Design the support that hangs a laser scanner upside down through an opening in a robot's upper plate. The datum is the plate's top face, midway between the fixings.

- The opening is 184 mm wide. M4 threads in the plate lie on its top face at x = ±104.
- The scanner weighs 130 g and hangs on two M3 posts at x = ±20, whose upper ends are level with the plate's top face.
- The scanner must stay level, and steady while the robot crosses 10 mm sills.
- Scanner and support come out upwards together, with a hexagon key from above.
- There is 38 mm of free height over the plate.
- Dry interior, 100 a year.

Posts and plate meet the support at one level, so a flat bar across the opening is enough, with no bends to hold to an angle. I laser-cut it from 3 mm aluminium, 228 x 30 mm.

Stiffness matters more than strength. With 1.3 N in the middle of a 208 mm span, the bar sags 1.3 × 208³ / (48 × 70,000 × 67.5) = 0.05 mm, which won't tilt the scan.

The end holes are 4.5 mm for M4, with 10 mm of bar beyond their centres. The two inner holes are 3.4 mm for the post screws. All four screws go in from above, so undoing the outer two frees the bar with the scanner still on it.

CAD program (CadQuery, mm):

```python
"""Scanner hanger."""

import cadquery as cq

SIDES = (1, -1)
CLEAR = {3: 3.4, 4: 4.5, 5: 5.5, 6: 6.6, 8: 9}  # clearance holes


def both(*points):
    """Each point and its twin on the other side of the middle."""
    return [(s * a, b) for a, b in points for s in SIDES]


TRAY_T = 3
SCANNER_Y = -226
SCANNER_FIX = both((20, SCANNER_Y))
REAR_SCANNER_Y = 230
REAR_SCANNER_FIX, HANGER_FIX = [(x, REAR_SCANNER_Y) for x, _ in SCANNER_FIX], both((104, REAR_SCANNER_Y))


def make_scanner_hanger():
    return (
        cq.Workplane("XY")
        .box(2 * HANGER_FIX[0][0] + 20, 30, TRAY_T, centered=(True, True, False))
        .edges("|Z")
        .fillet(4)
        .faces(">Z")
        .workplane(origin=(0, 0, TRAY_T))
        .pushPoints([(x, 0) for x, _ in HANGER_FIX])
        .hole(CLEAR[4])
        .faces(">Z")
        .workplane(origin=(0, 0, TRAY_T))
        .pushPoints([(x, 0) for x, _ in REAR_SCANNER_FIX])
        .hole(CLEAR[3])
    )


result = make_scanner_hanger()
```
